Cables rise through the middle of a robot's turning base, and a fixed pipe must keep the gear grease away from them. Taking the floor of its socket as zero, the socket is 76 mm across and 7 mm deep and must be sealed; a reducer with a 60.2 mm bore then sits on top and holds the pipe down, a gear with a 64 mm bore spins round it, and a lip seal for a 60 mm shaft turns on it between 122 and 130 mm at up to 165°/s. The turning deck ends at 135 mm, and the pipe should stand clear above it. Two plastic liners of 54 mm outside are pushed in from the ends until they nearly meet, each with a 0.4 mm bead near its inner end that must snap home. Yearly need: 1,500.

A seal rubs on this pipe, so it is steel: C45, turned from thick-walled tube, ground on the seal track and blackened. The rubbing speed is only π × 60 × 165 / 360 = 86 mm/s, so the track isn't hardened.

The foot is a 76 mm flange, 7 mm thick, which fills the socket and is trapped by the reducer without screws. A groove with a 72.8 mm root takes a 2 mm O-ring and squeezes it to 1.6 mm.

Above the flange the pipe is 60 mm outside and 54 mm inside. It clears the spinning gear by 2 mm all round. It is 148 mm long, so it stands 13 mm above the deck, and its top tapers to 56 mm so that the seal's lip slides on unharmed.

Halfway up the bore, a groove 55.2 mm across and 11 mm long catches the beads of both liners.

The part in build123d (millimetres):

```python
"""The fixed pipe in J1, the joint on which the robot turns. It stands along z, with the floor of its socket at z = 218."""

import math
from typing import NamedTuple
from build123d import *

class Bore(NamedTuple):
    """A stepped bore; each step is (diameter, level of its floor, lead-in chamfer)."""
    side: str
    level: float
    place: tuple
    steps: list


class Pocket(NamedTuple):
    """A milled room over the floor at level; corners are (u, v, radius)."""
    side: str
    level: float
    height: float
    corners: list


class Recess(NamedTuple):
    """A milled ring between two diameters; the boss that stays in it has that lead-in."""
    side: str
    level: float
    place: tuple
    inner: float
    outer: float
    floor: float
    lead: float = 0


PITCH = {3: 0.5, 4: 0.7, 5: 0.8, 6: 1, 8: 1.25, 10: 1.5, 12: 1.75, 14: 2}
PLAY = 0.04
FLOAT = 0.3
BEAD_HIGH = 0.4
BEAD_LENGTH = 5
BEAD_ROOM = 0.2
J1_SEAL = (60, 80, 8)


def grooved(d, groove):
    """The corners of a groove in a land of diameter d, in the order of its from and to."""
    root, start, end = groove
    return [(d, start), (root, start), (root, end), (d, end)]


def bead_groove(bore, start, end):
    """The groove for the beads of two liners whose mouths stand at those levels."""
    middle, half = (start + end) / 2, FLOAT + BEAD_LENGTH + BEAD_ROOM
    return bore + 2 * (BEAD_HIGH + BEAD_ROOM), middle + half, middle - half


J1_CARRIER_FOOT = 225
J1_PIPE_FOOT, J1_PIPE_GROOVE = 218, (72.8, 220, 222.7)  # a groove is its root, from and to
J1_PIPE_BORE, J1_PIPE_TOP = 54, 366
J1_BEAD_GROOVE = bead_groove(J1_PIPE_BORE, J1_PIPE_FOOT, J1_PIPE_TOP)
J1_PIPE = [(J1_PIPE_BORE, J1_PIPE_FOOT, 2), (76 - PLAY, J1_PIPE_FOOT, 0.5), *grooved(76 - PLAY, J1_PIPE_GROOVE), (76 - PLAY, J1_CARRIER_FOOT),
           (J1_SEAL[0], J1_CARRIER_FOOT), (J1_SEAL[0], 360), (56, J1_PIPE_TOP), (J1_PIPE_BORE, J1_PIPE_TOP, 0.5), *grooved(J1_PIPE_BORE, J1_BEAD_GROOVE)]
WAY = {"+X": Vector(1, 0, 0), "-X": Vector(-1, 0, 0), "+Y": Vector(0, 1, 0), "-Y": Vector(0, -1, 0), "+Z": Vector(0, 0, 1), "-Z": Vector(0, 0, -1)}


def point(side, level, u=0, v=0):
    return Vector({"X": (level, u, v), "Y": (u, level, v), "Z": (u, v, level)}[side[1]])


def seat(side, level, place=(0, 0), turn=0):
    """The place on a face, with z toward side."""
    return Plane(point(side, level, *place), x_dir=point(side, 0, 1, 0), z_dir=WAY[side]).location * Rot(0, 0, turn)


def outline(side, level, corners):
    """A sketch of lines and arcs from corners (u, v) or (u, v, radius)."""
    tips, arcs, edges = [point(side, level, *c[:2]) for c in corners], [], []
    for k, (tip, corner) in enumerate(zip(tips, corners)):
        back, on = (tips[k - 1] - tip).normalized(), (tips[(k + 1) % len(tips)] - tip).normalized()
        radius, half = sum(corner[2:]), math.radians(back.get_angle(on)) / 2
        if radius:
            run, rise = radius / math.tan(half), radius / math.sin(half) - radius
            arcs.append([tip + back * run, tip + (back + on).normalized() * rise, tip + on * run])
        else:
            arcs.append([tip])
    for before, bend in zip([arcs[-1], *arcs], arcs):
        if (bend[0] - before[-1]).length > 1e-6:
            edges.append(Edge.make_line(before[-1], bend[0]))
        if len(bend) > 1:
            edges.append(Edge.make_three_point_arc(*bend))
    face = Face(Wire(edges))
    return face if face.normal_at().dot(WAY[side]) > 0 else outline(side, level, corners[::-1])


def chamfered(profile):
    """The (radius, z) of a turned profile, given as (diameter, z) or (diameter, z, chamfer)."""
    tips, found = [Vector(p[0] / 2, p[1]) for p in profile], []
    for k, (tip, given) in enumerate(zip(tips, profile)):
        near = (tips[k - 1], tips[(k + 1) % len(tips)])
        found += [tip + (other - tip).normalized() * given[2] for other in near] if sum(given[2:]) else [tip]
    return [(p.X, p.Y) for p in found]


def section(profile):
    """The sketch of a turned profile, to be revolved about z."""
    return outline("-Y", 0, chamfered(profile))


def turned(profile, place=Location()):
    return Solid.revolve(section(profile), 360, Axis.Z).moved(place)


def pitch_of(holes):
    return holes.pitch or PITCH[holes.d]


def drill_size(holes):
    """Diameter and full depth of the drilled hole under a thread or a reamer."""
    if holes.kind.startswith("tapped"):
        return round(holes.d - pitch_of(holes) + 0.01, 1), holes.depth + 2 * pitch_of(holes) * (holes.kind == "tapped")
    return (holes.d - 0.2, holes.depth + 1) if holes.kind == "reamed" else (holes.d, holes.depth)


def removed(feature):
    """The solids that a group of holes, a bore, a recess or a pocket takes away."""
    if isinstance(feature, Recess):
        _, level, _, inner, outer, floor, lead = feature
        profile = [(inner - 2 * lead, 0)] * bool(lead) + [(inner, -lead), (inner, -abs(floor - level)), (outer, -abs(floor - level)), (outer, 0)]
        return [turned(profile, seat(feature.side, level, feature.place))]
    if isinstance(feature, Pocket):
        return [Solid.extrude(outline(feature.side, feature.level, feature.corners), WAY[feature.side] * feature.height)]
    if isinstance(feature, Bore):
        profile, mouth = [(0, 0)], 0
        for d, floor, lead in feature.steps:
            depth = -abs(floor - feature.level)
            profile += [(d + 2 * lead, mouth)] * bool(lead) + [(d, mouth - lead), (d, depth)]
            mouth = depth
        return [turned(profile + [(0, mouth)], seat(feature.side, feature.level, feature.place))]
    drill, deep = drill_size(feature)
    top = [(0, feature.sink[1]), feature.sink, (feature.sink[0], 0)] if feature.sink else [(0, 0)]
    core = [(drill, -feature.depth), (drill, -deep)] * (deep > feature.depth)
    tip = 0 if "through" in feature.kind else drill / 2 * math.tan(math.radians(20))
    hole = turned(top + [(feature.d, 0), (feature.d, -feature.depth)] + core + [(0, -deep - tip)])
    return [hole.moved(place) for place in seats(feature)]


def machine(*features):
    """Cuts holes, bores and pockets in the part that is being built."""
    if features:
        add([solid for feature in features for solid in removed(feature)], mode=Mode.SUBTRACT)


def seats(holes, lift=0):
    return [seat(holes.side, holes.level, place) * Pos(0, 0, lift) for place in holes.places]


def round_piece(profile, *features):
    with BuildPart() as piece:
        revolve(section(profile), Axis.Z)
        machine(*features)
    return piece.part


result = round_piece(J1_PIPE)
```
